- Job: to hold two eye plates parallel and at a fixed distance, so that the brush carrier between them turns freely.
- The carrier's sleeve is 255.6 mm long. It runs between two bush flanges, each 2 mm thick, that lie on the eyes' inner faces, and needs a few tenths of a millimetre of end play.
- An M8 × 75 bolt comes from outside at each end, through a 40 mm bracket and a 20 mm eye with 9 mm holes.
- The sleeve, 84 mm across, turns on an axis 93 mm from this part's axis.
- Spray and weather; 20 a year.

The length does the work. Sleeve and flanges add up to 255.6 + 4 = 259.6 mm, so at 260 mm between the eyes the carrier has 0.4 mm of end play. When the bolts are tightened they clamp the eyes against the rod's ends, and the distance can't change.

Each bolt has 75 - 60 = 15 mm left for the rod. The M8 threads are 18 mm deep, so the bolts never bottom before they clamp.

I take 16 mm bright bar in 6061-T6. It leaves 4 mm of metal round the thread and a flat ring that bears on the eye outside its 9 mm hole. The sleeve stays more than 40 mm away. The bar is cut and faced to length, chamfered by 0.5 mm, and drilled and tapped from both ends.

The model, in OpenSCAD:

```openscad
// Tie rod.

$fn = 96;

EYE_X = 130;
TIE_D = 16;
TIE_EDGE = 0.5;
TIE_THREAD = 8;
TIE_THREAD_DEPTH = 18;
PITCH = 1.25;
eps = 0.01;

// A blind thread from z = 0 down. It is drilled three pitches deeper.
module tapped(m, depth, pitch) {
    translate([0, 0, -depth])
        cylinder(d = m, h = depth + eps);
    translate([0, 0, -depth - 3 * pitch])
        cylinder(d = m - pitch, h = depth + 3 * pitch + eps);
}

// A closed (radius, z) profile, ready to revolve about Z.
module rod_profile(d, length, edge) {
    polygon([
        [0, 0],
        [d / 2 - edge, 0],
        [d / 2, edge],
        [d / 2, length - edge],
        [d / 2 - edge, length],
        [0, length]
    ]);
}

difference() {
    rotate_extrude()
        rod_profile(TIE_D, 2 * EYE_X, TIE_EDGE);

    translate([0, 0, 2 * EYE_X])
        tapped(TIE_THREAD, TIE_THREAD_DEPTH, PITCH);
    mirror([0, 0, 1])
        tapped(TIE_THREAD, TIE_THREAD_DEPTH, PITCH);
}
```
